In a laboratory walking robot this block joins the left shank to the foot; from the ankle centre, x runs backward, y up and z outward, and angles turn from x to y. About z it houses a 36 × 8 bearing from z -11.5, 50 mm gear parts from z -3.3 outward with six M3 screws on radius 22, a home switch at 180 degrees, three M3 pillars on radius 30 at 250, 290 and 330 degrees, and a 24 mm motor at radius 42.3 and 210 degrees that slides by 1.5, and it fits between shank plates 33 apart, whose 12 mm buffer at radius 43 must stop at 67 and 138 degrees. At x 54.5 it meets the roll flange (eight M3 on radius 7.5, 3 mm dowels at y ±12, 5 mm stop pin at y -35.5) and at x -52 a 10 mm stub, with peaks of 15.8 N m in pitch and 18.9 in roll, two a year.

Two a year and bores that must stay square to each other call for milling from a block of 6061-T6, in four set-ups, then anodising.

The block is 30 thick, which leaves 1.5 to each shank plate. One bore along z steps from 31 to 36.01 to 50.02, so bearing and gear share a centre. The outline does the rest: a hollow of radius 13.5 clears the sliding motor, two horns catch the buffer in hollows of radius 6.5, and a lug 10 thick holds the stop pin.

On the rear face, eight M3 screws at 3 kN hold 8 × 3000 × 0.15 × 0.0075 = 27 N m by friction, over the 18.9 needed; the dowels locate. Threads there are 8 deep.

Three through holes of 16, 16 and 14 lighten the block. The rearmost ends at x 44, just short of the roll screws' drill holes, and leaves 3 mm of wall to the gear bore.

The part in CadQuery (millimetres):

```python
"""Left ankle block."""

import math
import cadquery as cq


def polar(r, angle):
    return r * math.cos(math.radians(angle)), r * math.sin(math.radians(angle))


def ring(r, *angles):
    return [polar(r, a) for a in angles]


ANKLE_ROLL_Y = 71
ANKLE_RANGE = (-20, 45)
OVERRUN = 3  # every axis meets its buffer this far past each end of its range
ARCH_STOP_R = 35.5
STOP_PIN_D = 5
STOP_PIN_L = 16
HOLLOW_R, HORN_R = 6.5, 3  # where a buffer lands on an outline, and the tip beyond it
TAP_DRILL = {2: 1.6, 2.5: 2.05, 3: 2.5, 4: 3.3, 6: 5}
TAP_RUN_OUT = 2  # a blind hole is drilled this much deeper than it is tapped or reamed
REAM_STOCK = 0.2
DOWEL_D = 3  # ISO 2338
LEAD_IN = 0.5
FIT = 0.02
FLOAT = 0.01
PRESS = 0.015  # taken off a pressed seat
DOWEL_FREE = DOWEL_D + FIT
DOWEL_DEPTH = 4.5  # of a blind hole in the mate
BUSH_D = {3: 5, 4: 6}
BUSH_SEAT, BUSH_RUN_OUT = 2.5, 0.5
HALF = 15  # half a housing's thickness
GEAR_D = 50
CROSS_D = 36
CROSS_W = 8
GEAR_SEAT, CROSS_SEAT = GEAR_D + FIT, CROSS_D + FLOAT
LIP_D, LIP_Z = 31, -11.5
CROSS_Z = LIP_Z + CROSS_W
OUTER_SHIM = 0.2
STEP_Z = CROSS_Z + OUTER_SHIM  # the retainer lies on this step, and the circular spline on the retainer: the cover's screws draw solid metal together
COVER_SCREWS = ring(22, *range(30, 360, 60))
FLEX_R = 7.5  # the flexspline is ordered with its screw holes on this radius, to suit the bearing
FLEX_SCREWS = ring(FLEX_R, *(22.5 + 45 * k for k in range(8)))  # eight M3 at 3 kN hold 27 N m by friction
OUT_Z = -16.5  # the face that a link is screwed to
LINK_R = 12
ROLL_DOWELS = ring(LINK_R, 90, 270)
HOME_W, HOME_DEPTH, HOME_ENDS = 6, 2, (12, 40)  # the groove, which is the lead's way too
HOME_SCREW_R = 23.5
HOME_THREAD = 5
HOME_Z = HOME_DEPTH - HALF
ANKLE_HOME = 180
SHORT_C = 42.3
PILLAR_R = 30
PILLAR_THREAD = 11.5
LOBE_R = 4.5
MOTOR_D = 24
MOTOR_SLIDE = 1.5  # each way, to tension the belt
MOTOR_ROOM = MOTOR_D / 2 + MOTOR_SLIDE
ANKLE_MOTOR = 210
LEG_PILLARS = (40, 80, 120)
BUFFER_D = 12
SHANK_STOP = 43
ANKLE_REAR = ANKLE_ROLL_Y + OUT_Z
ANKLE_FRONT = -52
ROLL_THREAD = 8
LUG_T, LUG_REACH = 10, 5  # a block's lug round its roll stop pin
STUB_D = 10
STUB_SEAT = 3.5
STUB_WALL = 10


def around(face, *discs):
    """The outline that runs anticlockwise round discs (x, y, r). A negative radius is an inside corner."""
    normals = []
    for (x0, y0, r0), (x1, y1, r1) in zip(discs, discs[1:] + discs[:1]):
        normals.append(math.atan2(y1 - y0, x1 - x0) - math.acos((r0 - r1) / math.hypot(x1 - x0, y1 - y0)))

    def rim(disc, angle):
        return disc[0] + disc[2] * math.cos(angle), disc[1] + disc[2] * math.sin(angle)

    outline = face.moveTo(*rim(discs[0], normals[-1]))
    for k, disc in enumerate(discs):
        comes, goes = normals[k - 1], normals[k]
        sweep = (goes - comes) % math.tau if disc[2] > 0 else -((comes - goes) % math.tau)
        outline = outline.threePointArc(rim(disc, comes + sweep / 2), rim(disc, goes))
        outline = outline.lineTo(*rim(discs[(k + 1) % len(discs)], goes))
    return outline.close()


def swing(home, span):
    """The two angles at which a buffer that stands at `home` meets its stops."""
    return home + span[0] - OVERRUN, home + span[1] + OVERRUN


def slot_ends(r, angles, width, buffer_d):
    """The angles of the two round ends in which a buffer lands."""
    play = math.degrees((width - buffer_d) / 2 / r)
    return angles[0] + play, angles[1] - play


def horn(r, angle, sense):
    """Two discs of an outline: the hollow in which a buffer lands as it swings that way about the axis, and the tip beyond it."""
    x, y = polar(r + HORN_R, angle)
    u, v = polar(HOLLOW_R + HORN_R, angle + sense * 90)
    return (*polar(r, angle), -HOLLOW_R), (x + u, y + v, HORN_R)


def top(z):
    return cq.Workplane("XY", origin=(0, 0, z))


def under(z):
    """A face that looks down; x stays, so y is turned round."""
    return cq.Workplane(cq.Plane((0, 0, z), (1, 0, 0), (0, 0, -1)))


def drilled(body, face, spots, d, depth):
    return body.copyWorkplane(face).pushPoints(spots).hole(d, depth)


def tapped(body, face, spots, size, depth):
    """Blind threads, with the drill's run-out below them."""
    body = drilled(body, face, spots, size, depth)
    return drilled(body, face, spots, TAP_DRILL[size], depth + TAP_RUN_OUT)


def reamed(body, face, spots, d, depth, run_out=TAP_RUN_OUT):
    """Blind, with the drill's run-out below."""
    body = drilled(body, face, spots, d, depth)
    return drilled(body, face, spots, round(d - REAM_STOCK, 1), depth + run_out)


def located_threads(body, face, spots, size=3, depth=PILLAR_THREAD):
    """Threads that begin in a seat for a pillar's spigot or a dowel bush."""
    body = tapped(body, face, spots, size, depth)
    return reamed(body, face, spots, BUSH_D[size], BUSH_SEAT, BUSH_RUN_OUT)


def seat(body, face, d, depth):
    """A bore with a lead-in at its mouth."""
    lead_in = cq.Solid.makeCone(d / 2 + LEAD_IN, d / 2, LEAD_IN, cq.Vector(0, 0, 0), cq.Vector(0, 0, -1))
    return drilled(body, face, [(0, 0)], d, depth).cut(cq.Workplane(obj=lead_in.moved(face.plane.location)))


def gear_bore(body, home):
    """What every housing holds: lip, bearing seat, gear seat, the cover's threads and the home switch's groove."""
    body = drilled(body, top(HALF), [(0, 0)], LIP_D, 2 * HALF)
    body = seat(body, top(STEP_Z), CROSS_SEAT, STEP_Z - LIP_Z)
    body = seat(body, top(HALF), GEAR_SEAT, HALF - STEP_Z)
    body = drilled(body, top(STEP_Z), COVER_SCREWS, 3, HALF + STEP_Z)
    groove = (
        top(-HALF)
        .pushPoints([polar(sum(HOME_ENDS) / 2, home)])
        .slot2D(HOME_ENDS[1] - HOME_ENDS[0] + HOME_W, HOME_W, home)
        .extrude(HOME_DEPTH)
    )
    return tapped(body.cut(groove), under(HOME_Z), [polar(HOME_SCREW_R, -home)], 2, HOME_THREAD)


def pillar_spots(motor, pillars):
    return ring(PILLAR_R, *(motor + a for a in pillars))


def stub_seat(body, face):
    body = seat(body, face, STUB_D, STUB_SEAT)
    return tapped(body, face, [(0, 0)], 4, STUB_WALL + 1)


BLOCK_DOWELS = [(y, x) for x, y in ROLL_DOWELS]
ARCH_STOP = (-ARCH_STOP_R, 0)


def roll_seat(body, face, stop):
    """The threads and dowel holes for a roll flange, and the stop pin's hole, in a face that looks along +x."""
    body = tapped(body, face, FLEX_SCREWS, 3, ROLL_THREAD)
    body = reamed(body, face, BLOCK_DOWELS, DOWEL_FREE, DOWEL_DEPTH)
    return reamed(body, face, [stop], STOP_PIN_D - PRESS, STOP_PIN_L / 2)


ANKLE_HOLES = [(36, 0, 16), (31, 22, 16), (-36, 12, 14)]  # lighten it: x, y, diameter


def ankle_outline(face):
    """The shank's buffer swings between its two horns; its nose carries the roll stub over the motor, and its lug the roll stop."""
    front, low, _ = pillar_spots(ANKLE_MOTOR, LEG_PILLARS)
    back, forth = slot_ends(SHANK_STOP, swing(90, ANKLE_RANGE), 2 * HOLLOW_R, BUFFER_D)
    lug_x, lug_y = ANKLE_REAR - LUG_T, -ARCH_STOP_R - LUG_REACH
    return around(face, (lug_x - HOLLOW_R, -23, -HOLLOW_R), (lug_x + 2, lug_y + 2, 2), (ANKLE_REAR - 2, lug_y + 2, 2), (ANKLE_REAR - 2, 13.5, 2),
                  *horn(SHANK_STOP, back, -1)[::-1], *horn(SHANK_STOP, forth, 1), (ANKLE_FRONT + 8, 4, 8),
                  (ANKLE_FRONT + 2, -5.5, 2), (*polar(SHORT_C, ANKLE_MOTOR), -MOTOR_ROOM), (*front, LOBE_R), (*low, LOBE_R))


block = ankle_outline(top(-HALF)).extrude(2 * HALF)
block = gear_bore(block, ANKLE_HOME)
for x, y, d in ANKLE_HOLES:
    block = drilled(block, top(HALF), [(x, y)], d, 2 * HALF)
block = located_threads(block, top(HALF), pillar_spots(ANKLE_MOTOR, LEG_PILLARS))
block = stub_seat(block, cq.Workplane(cq.Plane((ANKLE_FRONT, 0, 0), (0, -1, 0), (-1, 0, 0))))
block = roll_seat(block, cq.Workplane("YZ", origin=(ANKLE_REAR, 0, 0)), ARCH_STOP)

result = block
```
